Job: the shaft end of a flail rotor, on the side without a belt. The rotor runs at 6,000 rpm among dust and wet grass.

Measure along the axis from the end face of the rotor tube, outward positive. The tube is steel, 50 outside with a 3 mm wall, and the shaft end becomes one with it. A self-aligning bearing unit with a 20 mm bore sits from 6.7 to 37.7; at this speed its ring needs an h6 seat. The deck's end plate lies from 40 to 44.8 and has a slot 22 wide on the axis, through which the rotor is brought in.

Should a flail break off near this end, the imbalance loads the bearing's middle, at 25, with 1.6 kN. The seat must run true after all heat has gone into the rotor. 300 a year.

Welding pulls a rotor out of line, so the seat can get its final size only afterwards. That shapes the whole piece. It is turned from S355, which welds well to the tube, and the seat is ground between centres once the rotor has been straightened. For this the end has a 4 mm centre hole with a 60° cone, 8.5 mm wide at the mouth, since on the sharp rim of a plain hole the grinder's centre would not hold the rotor true. The hole is drilled 7.4 mm deep to clear the centre's tip. The grinder holds the rotor at both ends, so the designer of the journal at the belt's end is asked for the same hole, cone and depth.

A plug 43.9 mm across and 20 mm long fits the tube's 44 mm bore and lines the journal up. A 4 mm collar of the tube's own diameter closes the end and takes the weld.

The seat is 19.99 mm across and ends at 40, level with the end plate's inner face. At its shoulder a groove 2 mm wide and 0.3 mm deep lets the grinding wheel run out, and it ends before the bearing's ring begins. This is the weakest section: 1.6 kN × 21 mm = 34 N·m on 19.4 mm gives 47 N/mm², far below the steel's 355.

The model, in CadQuery:

```python
"""Idle journal. z runs outward from the rotor's middle, so the end face of the tube lies at z = 345."""

import math
import cadquery as cq

HOOD_X = 385
ROTOR_D = 50
ROTOR_WALL = 3
ROTOR_X = 345
UNIT_BORE = 20
SEAT_R, SEAT_START = UNIT_BORE / 2 - 0.005, ROTOR_X + 4  # the first is h6, ground when the rotor is welded
PLUG_R = ROTOR_D / 2 - ROTOR_WALL - 0.05
IDLE_JOURNAL = [(0, ROTOR_X - 20), (PLUG_R, ROTOR_X - 20), (PLUG_R, ROTOR_X), (ROTOR_D / 2, ROTOR_X),
                (ROTOR_D / 2, SEAT_START), (SEAT_R, SEAT_START), (SEAT_R, HOOD_X), (0, HOOD_X)]
CENTRE_D, CENTRE_DEPTH, CENTRE_MOUTH = 4, 7.4, 8.5  # for the grinder's centres; the mouth is that of a 60 degree cone


def turned(profile):
    """A piece revolved about z from (radius, z) points."""
    return cq.Workplane("XZ").polyline(profile).close().revolve(360, (0, 0, 0), (0, 1, 0))


shaft = turned(IDLE_JOURNAL)
shaft = shaft.faces("<Z or >Z").edges("%CIRCLE").chamfer(1)
shaft = shaft.edges(cq.selectors.RadiusNthSelector(-1)).edges(">Z").chamfer(1)

# the wheel runs out in this
relief = (
    cq.Workplane("XY", origin=(0, 0, SEAT_START))
    .circle(SEAT_R + 2)
    .circle(SEAT_R - 0.3)
    .extrude(2)
)

# the drilled hole with its drill's point, and the cone on which the grinder's centre bears
cone_depth = (CENTRE_MOUTH - CENTRE_D) / 2 / math.tan(math.radians(30))
centre = turned([
    (0, HOOD_X - CENTRE_DEPTH - 0.3 * CENTRE_D),
    (CENTRE_D / 2, HOOD_X - CENTRE_DEPTH),
    (CENTRE_D / 2, HOOD_X - cone_depth),
    (CENTRE_MOUTH / 2, HOOD_X),
    (0, HOOD_X),
])

result = shaft.cut(relief).cut(centre)
```
